- Lid of a floor robot's dust bin, opened by hand over a waste bin. The full bin, about 0.4 kg, is also lifted out by it.
- Datum: plane of the bin's rim; x from the middle, y forward from the rear edge.
- Rim: x ±97.7, y 0 to 70.5, corners 7. A foam seal 3 wide and 2 thick goes between.
- Hinge: 2 mm pins at y -3.2, height 0, in lugs at x ±(52 to 55.5) and ±(72.5 to 76). Opens 120°.
- Catch on the front wall: x 35, 8 wide, 1.5 proud, its lower edge 15.6 below the rim.
- Filters, 96 wide, stand at the rear against a foam seal of their own, with their tops 0.3 below the rim and their front at y 16.2. They must stay pressed back and down.
- Room above: 4.0, but 3.3 under ribs at x ±35 and ±78.
- The user should see how full it is.
- 50,000 a year.

Seeing the dust asks for a clear plastic, so the lid is moulded in clear ABS, 1.8 mm thick. It closes 1.4 mm above the rim and squeezes the foam by 0.6 mm. A 4.5 mm rib just inside the seal keeps the front edge and the sides flat. At the rear it stops for 104 mm over the filters; there only the plate, between the two hinge knuckles, bears on the foam.

There is no height for a handle on top, so the grip goes inward: two wells, 34 by 14 mm and nearly 12 mm deep, leave a 6 mm bar that two fingers pinch.

The latch is a stirrup that snaps under the catch. Its arms are 1.4 mm thick and 17 mm long and must give 1.2 mm, a strain of 1.5 × 1.4 × 1.2/17² = 0.9%, low enough for daily use with a rounded root. A sharp corner on the stretched side can double the strain, so the arms meet the lid's underside in a radius of 0.5 mm. The latch's outer face and its arms' sides are up to 27 mm deep and would scrape in the tool if they stood upright; they have 0.5° of draft toward the lid's top, as the tab bars the way down. A thumb tab below frees it.

Each hinge knuckle fills the gap between two lugs. Its heel meets the bin's wall at 120°, and a thicker pad leads that load into the lid. Four ribs reach in over the filters, wedge their tops back and press them down. The filters have 0.1 mm free beneath them, so ribs that only touched their tops would leave them loose by that much. The ribs reach 0.2 mm lower than the tops: 0.1 mm takes up the play, and the plate bows by the other 0.1 mm, for which there is just room under the ribs above (3.3 - 1.4 - 1.8 = 0.1).

The part in build123d (millimetres):

```python
"""Bin lid, as it lies in the robot: z points down, the bin's rim is at z = 28.4 and its rear edge at y = -91."""

from math import acos, atan2, cos, degrees, radians, sin, tan
from build123d import *

CUT = Mode.SUBTRACT
THIN = 1.6
DRAFT = 1.0
PIN = (2, 14)
PIN_TIGHT = PIN[0] - 0.02
BIN_X = 97.7
BIN_Y = (-91, -20.5)
BIN_Z = (28.4, 72.6)
BIN_WALL = 1.8
BIN_LID_Z = 27
BIN_SEAL = (3, 2)
BIN_HINGE_Y, BIN_HINGE_X, KNUCKLE_R, BIN_LUG_W, BIN_LID_OPEN = -94.2, (52, 76), 2.4, 3.5, 120
BIN_LATCH_X, BIN_LATCH_Z, BIN_CATCH = 35, 44, (8, 1.5)  # the catch's width, and how far it stands out
FILTER = (96, 10, 42)
FILTER_Y = -81.8
MESH_T = 2


def polar(angle, radius):
    return radius * cos(radians(angle)), radius * sin(radians(angle))


def outline(corners, grow=0.0):
    """A face through corners (x, y, radius), its sides moved outward by grow."""
    points = [Vector(c[0], c[1]) for c in corners]
    radii = [c[2] if len(c) > 2 else 0 for c in corners]
    if sum(a.cross(b).Z for a, b in zip(points, points[1:] + points[:1])) < 0:
        points, radii = points[::-1], radii[::-1]
    ends = []
    for k, (p, r) in enumerate(zip(points, radii)):
        a, b = (p - points[k - 1]).normalized(), (points[(k + 1) % len(points)] - p).normalized()
        turn = atan2(a.cross(b).Z, a.dot(b))
        out = Vector(a.Y + b.Y, -a.X - b.X).normalized()
        p += out * (grow / cos(turn / 2))
        way = 1 if turn > 0 else -1
        r = max(r + way * grow, 0) if r else 0
        reach = r * abs(tan(turn / 2))
        ends.append((p - a * reach, p - out * (way * r * (1 / cos(turn / 2) - 1)), p + b * reach, r))
    edges = []
    for k, (start, middle, end, r) in enumerate(ends):
        edges.append(Edge.make_line(ends[k - 1][2], start))
        if r:
            edges.append(Edge.make_three_point_arc(start, middle, end))
    return Face(Wire(edges))


def rect(x0, x1, y0, y1, r=0.0, grow=0.0):
    return outline([(x0, y0, r), (x1, y0, r), (x1, y1, r), (x0, y1, r)], grow)


def oblong(size, r=0.0, grow=0.0, at=(0, 0)):
    return rect(at[0] - size[0] / 2, at[0] + size[0] / 2, at[1] - size[1] / 2, at[1] + size[1] / 2, r, grow)


def disc(d, at=(0, 0)):
    return Face(Wire.make_circle(d / 2, Plane((*at, 0))))


def prism(face, z0, z1, draft=DRAFT):
    """The face at z0, drawn to z1; it narrows on the way, or widens if the draft is negative."""
    solid = Solid.extrude(face.moved(Pos(0, 0, z0)), (0, 0, z1 - z0))
    if not draft:
        return solid
    sides = [f for f in solid.faces() if abs(f.normal_at().Z) < 0.5]
    return solid.draft(sides, Plane((0, 0, z0), z_dir=(0, 0, z1 - z0)), draft)


def along_x(face, x0, x1, draft=0):
    """A face drawn in (y, z), from x0 to x1."""
    return prism(face, x0, x1, draft).moved(Plane.YZ.location)


def both(*solids):
    return [*solids, *(s.mirror(Plane.YZ) for s in solids)]


def bin_plan(grow=0.0):
    return rect(-BIN_X, BIN_X, *BIN_Y, 7, grow)


MESH_FACE, FILTER_TOP = FILTER_Y + FILTER[1] / 2 + MESH_T, BIN_Z[1] - BIN_WALL - FILTER[2] - 0.1
BIN_AXIS = (BIN_HINGE_Y, BIN_Z[0])


def hinge_bores(d, end=BIN_HINGE_X[1]):
    return both(along_x(disc(d, BIN_AXIS), BIN_HINGE_X[0], end))


def bin_latch_faces():
    """The inner and the outer face of the lid's latch as (y, z), each from its root to the tab that a thumb lifts."""
    inner, outer = BIN_Y[1] + 0.15, BIN_Y[1] + 1.7
    # the root is rounded where it is stretched, and both faces of the arms lean by 0.5 degrees
    return ([(inner, BIN_LID_Z, 0.5), (inner + 0.16, BIN_LATCH_Z + 0.7), (outer + 1.3, BIN_LATCH_Z + 8)],
            [(outer - 0.17, BIN_LID_Z - BIN_WALL), (outer, BIN_LATCH_Z + 0.4), (outer + 2.5, BIN_LATCH_Z + 7.5)])


under, top, (y, z) = BIN_LID_Z, BIN_LID_Z - BIN_WALL, BIN_AXIS
grips = [(0, BIN_Y[1] - back) for back in (19, 39)]
(inner, outer), half = bin_latch_faces(), BIN_CATCH[0] / 2
# the knuckle's heel meets the bin's wall when the lid is open; a pad leads that load into the lid
reach, pad = 4.2, top - 0.5
heel = polar(BIN_LID_OPEN + degrees(acos((BIN_Y[0] - y) / reach)), reach)
knuckle = outline([(BIN_Y[0] + 20, top), (BIN_Y[0] + 8, pad), (y + heel[0], pad), (y + heel[0], z + heel[1]),
                   (y - 0.4, z + KNUCKLE_R - 0.1), (y + KNUCKLE_R, z), (y + KNUCKLE_R, under), (BIN_Y[0] + 20, under)])
knuckle += disc(2 * KNUCKLE_R - 0.02, BIN_AXIS)
latch = outline([(BIN_Y[1] - 1, top), *outer, *inner[::-1], (BIN_Y[1] - 1, under)])
with BuildPart() as lid:
    add(prism(bin_plan(), under, top))
    # a rib inside the seal keeps the lid flat
    add(prism(bin_plan(-BIN_SEAL[0] - 0.2), under, under + 4.5)
        - prism(bin_plan(-BIN_SEAL[0] - 1.5), under, under + 4.5, -DRAFT)
        - prism(rect(-FILTER[0] / 2 - 4, FILTER[0] / 2 + 4, BIN_Y[0], FILTER_Y), under, under + 5, -DRAFT))
    add(both(along_x(knuckle, BIN_HINGE_X[0] + BIN_LUG_W + 0.25, BIN_HINGE_X[1] - BIN_LUG_W - 0.25)))
    add(hinge_bores(PIN_TIGHT), mode=CUT)
    # the latch is a stirrup round the bin's catch; its sides and its window have their draft toward the lid's top
    add(along_x(latch, BIN_LATCH_X - half - 5, BIN_LATCH_X + half + 5)
        & prism(rect(BIN_LATCH_X - half - 4, BIN_LATCH_X + half + 4, BIN_Y[1] - 2, BIN_Y[1] + 6),
                top - 1, BIN_LATCH_Z + 9, -0.5))
    add(prism(rect(BIN_LATCH_X - half - 0.4, BIN_LATCH_X + half + 0.4, inner[0][0] + 0.1, 0),
              BIN_LATCH_Z + 0.05, top - 1, -0.5), mode=CUT)
    # four ribs press the filters down, and wedge their tops back against the filters' own seal
    rib = [(FILTER_Y - 3, under), (MESH_FACE + 2.6, under), (MESH_FACE + 2.3, under + 5), (MESH_FACE + 0.8, under + 5),
           (MESH_FACE - 0.2, under + 3), (MESH_FACE - 0.25, FILTER_TOP + 0.2), (FILTER_Y - 2.9, FILTER_TOP + 0.2)]
    add([along_x(outline(rib), x - THIN / 2, x + THIN / 2) for x in (-42, -14, 14, 42)])
    # two finger wells leave a handle between them
    add([prism(oblong((34, 14), 6, THIN, at), under, under + 10 + THIN, 3) for at in grips])
    add([prism(oblong((34, 14), 6, at=at), top, under + 10, 3) for at in grips], mode=CUT)

result = lid.part
```
